- Joins the two body shells of a drone round the nose. The upper one comes off for service, the lower one stays.
- Datum: x aft from the aircraft's centre, z up from the seam.
- Both shells are 1.3 thick. Outside half-widths at the seam: 21 at x -235, 50 at -216, 63 at -198, 75 at -173, 86 at -141, 93 at -105.
- The joint is needed from the nose tip to about x -112.
- An M3 screw enters each side at x -150, z 6, square to the surface, and is undone many times.
- Wind lifts the whole upper shell with about 10 N, shared by six screws.
- Outdoor use, rain, -10 to +50 °C.
- One per aircraft, 100 a year.

The strip must follow a doubly curved shell, and 100 a year don't pay for a mould, so it is sintered from PA12 powder.

It is a band 1.6 thick that runs round the nose, offset 0.2 from the inside of both shells. That gap takes the glue below the seam and lets the upper shell slide on above it.

The band reaches 8 below the seam, which is the bonding width, and 11 above it. The upper part is taller because it holds the screw bosses.

A 1.3 shell can't hold an M3 thread that is used often. Each boss is therefore 8 across with a 4 mm hole for a threaded insert, square to the surface like the screw. With 10 N on six screws strength decides nothing; the insert and the glue need the material.

CAD program (CadQuery, mm):

```python
"""Nose lip."""

import math
from functools import cache
import cadquery as cq

INSERT_D = 4
HULL = [(-238, 7, 3, 4, 2.2, 2.2), (-235, 21, 9, 11, 2.2, 2.2), (-228, 36, 17, 22, 2.2, 2.3), (-216, 50, 25, 35, 2.2, 2.4),
        (-198, 63, 32, 49, 2.2, 2.5), (-173, 75, 39, 60, 2.2, 2.6), (-141, 86, 45, 66, 2.2, 2.7), (-105, 93, 50, 69, 2.2, 2.8),
        (-60, 98, 53, 70, 2.2, 2.9), (-15, 98, 53, 68, 2.2, 3), (30, 96, 49, 63, 2.1, 3), (70, 92, 43, 56, 2.1, 3),
        (110, 86, 36, 47, 2, 3), (145, 74, 30, 38, 2, 2.7), (175, 59, 26.5, 30, 2, 2.4), (200, 43, 24.6, 26, 2, 2.2),
        (222, 30, 24, 24, 2, 2), (245, 24, 24, 24, 2, 2)]
SHELL_WALL, SHELL_DRAFT = 1.3, 3
LIP_WALL, LIP_ABOVE, LIP_BELOW, LIP_GAP = 1.6, 11, 8, 0.2
NOSE_LIP_END = -112
SHELL_SCREW_X, SHELL_SCREW_Z = (-150, 50, 160), 6
FAR = 600


def arch(x, half, height, fullness):
    """Half a section across X. Fullness 2 is an ellipse, 3 is full; the sides lean in by the draft."""
    k = 8 / 3 * (2 ** (-1 / fullness) - 0.5)
    lean = math.tan(math.radians(SHELL_DRAFT)) * abs(height) * k
    guide = cq.Edge.makeBezier([cq.Vector(x, half, 0), cq.Vector(x, half - lean, k * height),
                                cq.Vector(x, k * half, height), cq.Vector(x, 0, height)])
    side = [guide.positionAt(t / 3) for t in range(4)]
    points = side + [cq.Vector(p.x, -p.y, p.z) for p in side[-2::-1]]
    ways = [cq.Vector(0, -lean, way * k * height).normalized() * (guide.Length() / 3) for way in (1, -1)]
    return cq.Wire.assembleEdges([cq.Edge.makeSpline(points, tangents=ways, parameters=list(range(7)), scale=False),
                                  cq.Edge.makeLine(points[-1], points[0])])


def inset(rows, wall):
    """The rows of the surface that lies one wall further in."""
    out = []
    for k, (x, *sizes, full_up, full_down) in enumerate(rows):
        a, b = rows[max(k - 1, 0)], rows[min(k + 1, len(rows) - 1)]
        slopes = [(b[i] - a[i]) / (b[0] - a[0]) for i in (1, 2, 3)]
        shift = wall * math.sin(math.atan(sum(slopes) / 3)) if abs(sum(slopes)) > 0.3 else 0
        out.append((x + shift, *(size - wall * math.hypot(1, s) + shift * s for size, s in zip(sizes, slopes)), full_up, full_down))
    return [row for row in out if min(row[1:4]) > 1]


def half_loft(rows, side, wall=0):
    """What lies above (side 1) or below (side -1) the seam."""
    return cq.Solid.makeLoft([arch(x, half, up if side > 0 else -down, full_up if side > 0 else full_down)
                              for x, half, up, down, full_up, full_down in inset(rows, wall)])


def slab(x0=-FAR, x1=FAR, y0=-FAR, y1=FAR, z0=-FAR, z1=FAR):
    return cq.Workplane("XY", origin=(x0, y0, z0)).box(x1 - x0, y1 - y0, z1 - z0, centered=False)


def rod(start, way, d, length):
    return cq.Workplane(cq.Plane(origin=start, normal=way)).circle(d / 2).extrude(length)


@cache
def hull(side, wall=0):
    return half_loft(HULL, side, wall)


@cache
def shell_screw_planes():
    """Where the upper shell's screws enter, square to its surface."""
    planes = []
    for x in SHELL_SCREW_X:
        for side in (-1, 1):
            start = cq.Vector(x, side * 200, SHELL_SCREW_Z)
            inner = cq.Edge.makeLine(start, cq.Vector(x, 0, SHELL_SCREW_Z)).intersect(hull(1))
            point = max((v.Center() for v in inner.Vertices()), key=lambda p: side * p.y)
            face = hull(1).facesIntersectedByLine(start, cq.Vector(0, -side, 0))[0]
            planes.append(cq.Plane(origin=point, normal=face.normalAt(point)))
    return planes


planes = shell_screw_planes()[:2]
sides = (1, -1)

outside = SHELL_WALL + LIP_GAP
band = slab(x1=NOSE_LIP_END, z0=-LIP_BELOW, z1=LIP_ABOVE)
strip = cq.Workplane("XY")
for side in sides:
    room = cq.Workplane(obj=hull(side, outside)).intersect(band)
    strip = strip.union(room.cut(cq.Workplane(obj=hull(side, outside + LIP_WALL))))
    for plane in planes if side > 0 else ():
        strip = strip.union(rod(plane.origin, -plane.zDir, 2 * INSERT_D, 9).intersect(room))
for plane in planes:
    strip = strip.cut(rod(plane.origin, -plane.zDir, INSERT_D, 10))

result = strip
```
